This pinion drives the tracks of a pool-cleaning robot. It takes torque from a gearmotor and turns a ring gear inside a wheel at a quarter of its own speed.

Measure along its axis, outward from the inner end of the motor's hub:
- **Hub:** steel hexagon, 12 mm across flats, from 0 to 18. An M3 screw enters the shaft's end at 18, driven from outside.
- **Bushing:** plastic, bore 19.06 mm at 26.3, opening to 19.2 at 34.9. Its flange ends at 35.3.
- **Ring gear:** 68 internal teeth, module 1.5, 20°, from 36.7 to 51.7, where the wheel's web begins. Centre distance 38.25 mm.

Torque is 1.2 N m rated and 2 N m at peak, at 100 rpm. It runs wet, without grease, in pool water at 6 to 35 °C with some sand. We need 30,000 a year.

The ratio of four and the 38.25 mm centres fix 17 teeth. At 2 N m the tooth force is 157 N (2 / 0.01275 m). Over 14 mm of face that bends the tooth roots at about 25 MPa (157 / (14 x 1.5 x 0.3)), which acetal stands where the roots are rounded. It also runs in water without grease, and at 30,000 a year a moulded gear pays for its tool.

So the corners where the flanks meet the root circle are rounded by 0.5 mm. Sharp corners can double the stress there and start cracks. The rounding rises just under 0.5 mm from the root circle, and the ring gear's teeth stay 0.75 mm off that circle, so they clear it.

The mould parts under the teeth, at 36.7. From there the stem narrows inward from 19 to 18.2 mm, and the teeth narrow outward, so both halves release. In the bushing this leaves just under 0.3 mm of play.

The hexagonal socket is 12.4 mm at its mouth and closes to 12.0 at the bottom, so the hub enters easily and ends snug. A 3 mm floor behind it takes the screw's head. The outer end is cored to 12.5 mm, and to 16 mm under the teeth. That leaves walls of about 3 mm there and lets the screwdriver in. The teeth stop 1 mm short of the wheel's web.

The part in CadQuery (millimetres):

```python
"""Drive pinion."""

from math import acos, cos, degrees, pi, radians, sin, sqrt, tan
import cadquery as cq

DRAFT = 0.6
SMALL_HOLE = 3.2
TRACK_Y = 163.5
WHEEL_WEB = 16.2
MODULE = 1.5
PINION_TEETH = 17
ROOT_R = 0.5                # sharp tooth roots would crack
RING_W = 15
PINION_Y = 128
SOCKET_DEEP = 18
HUB_AF = 12
DRIVE_STEM = 19
TAPER = tan(radians(DRAFT))


def polar(r, angle):
    return r * cos(radians(angle)), r * sin(radians(angle))


def turned(profile):
    """A body of revolution about z from its half section."""
    return cq.Workplane("XZ").polyline(profile).close().revolve(360, (0, 0, 0), (0, 1, 0))


def hexagon(flats, turn=0):
    return [polar(flats / sqrt(3), turn + 60 * k) for k in range(6)]


def rounding(a, corner, b):
    """Start, middle and end of the arc that rounds a tooth root's corner between a and b."""
    a, corner, b = cq.Vector(*a), cq.Vector(*corner), cq.Vector(*b)
    back, on = (a - corner).normalized(), (b - corner).normalized()
    half = back.getAngle(on) / 2
    arc = (
        corner + back * (ROOT_R / tan(half)),
        corner + (back + on).normalized() * (ROOT_R / sin(half) - ROOT_R),
        corner + on * (ROOT_R / tan(half)),
    )
    return [(p.x, p.y) for p in arc]


def involute(teeth, thicker, inner, outer, z):
    """The outline at z of a 20 degree spur gear with a tooth on +x, from `inner` under to `outer` over its pitch circle.
    Its roots lie inside the base circle, and their corners are rounded."""
    pitch, pressure = MODULE * teeth / 2, radians(20)
    base, root, tip = pitch * cos(pressure), pitch - inner, pitch + outer

    def half(r):
        roll = acos(min(base / r, 1))
        return degrees((pi * MODULE / 2 + thicker) / (2 * pitch) + tan(pressure) - pressure - tan(roll) + roll)

    flank = (base, (2 * base + tip) / 3, tip)
    step = 360 / teeth
    outline = cq.Workplane("XY", origin=(0, 0, z)).moveTo(*polar(base, -half(base)))
    for k in range(teeth):
        at = step * k
        up, down = [polar(r, at - half(r)) for r in flank], [polar(r, at + half(r)) for r in flank[::-1]]
        gap = [polar(root, at + half(root)), polar(root, at + step - half(root))]
        rise = polar(base, at + step - half(base))
        first, last = rounding(down[-1], *gap), rounding(*gap, rise)
        outline = (
            outline.threePointArc(up[1], up[2])
            .lineTo(*down[0])
            .threePointArc(down[1], down[2])
            .lineTo(*first[0])
            .threePointArc(first[1], first[2])
            .lineTo(*last[0])
            .threePointArc(last[1], last[2])
            .lineTo(*rise)
        )
    return outline.close().val()


def drafted_gear(teeth, thicker, inner, outer, z0, z1):
    """A wide gear, as given at z0 and narrowing toward z1."""
    less = (z1 - z0) * TAPER
    ends = [
        involute(teeth, thicker, inner, outer, z0),
        involute(teeth, thicker - 2 * less, inner + less, outer - less, z1),
    ]
    return cq.Workplane(obj=cq.Solid.makeLoft(ends, True))


teeth, end = TRACK_Y + WHEEL_WEB - RING_W - PINION_Y, TRACK_Y + WHEEL_WEB - 1 - PINION_Y
tip = DRIVE_STEM / 2 - teeth * TAPER

stem = turned([(0, 0), (tip - 0.5, 0), (tip, 0.5), (DRIVE_STEM / 2, teeth), (0, teeth)])
gear = drafted_gear(PINION_TEETH, -0.05, 1.25 * MODULE, MODULE, teeth, end)

socket = (
    cq.Workplane("XY")
    .polyline(hexagon(HUB_AF + 0.4, turn=30))
    .close()
    .workplane(offset=SOCKET_DEEP)
    .polyline(hexagon(HUB_AF + 0.4 - 2 * SOCKET_DEEP * TAPER, turn=30))
    .close()
    .loft(ruled=True)
)

# screw hole, drafted bore and the wider mouth inside the teeth
floor, step = SOCKET_DEEP + 3, teeth + 3
bore_r = (DRIVE_STEM - 6.5) / 2
bore = turned([
    (0, 0),
    (SMALL_HOLE / 2, 0),
    (SMALL_HOLE / 2, floor),
    (bore_r, floor),
    (bore_r + (step - floor) * TAPER, step),
    (16 / 2 - (end - step) * tan(radians(1)), step),
    (16 / 2, end),
    (0, end),
])

result = stem.union(gear).cut(socket).cut(bore)
```
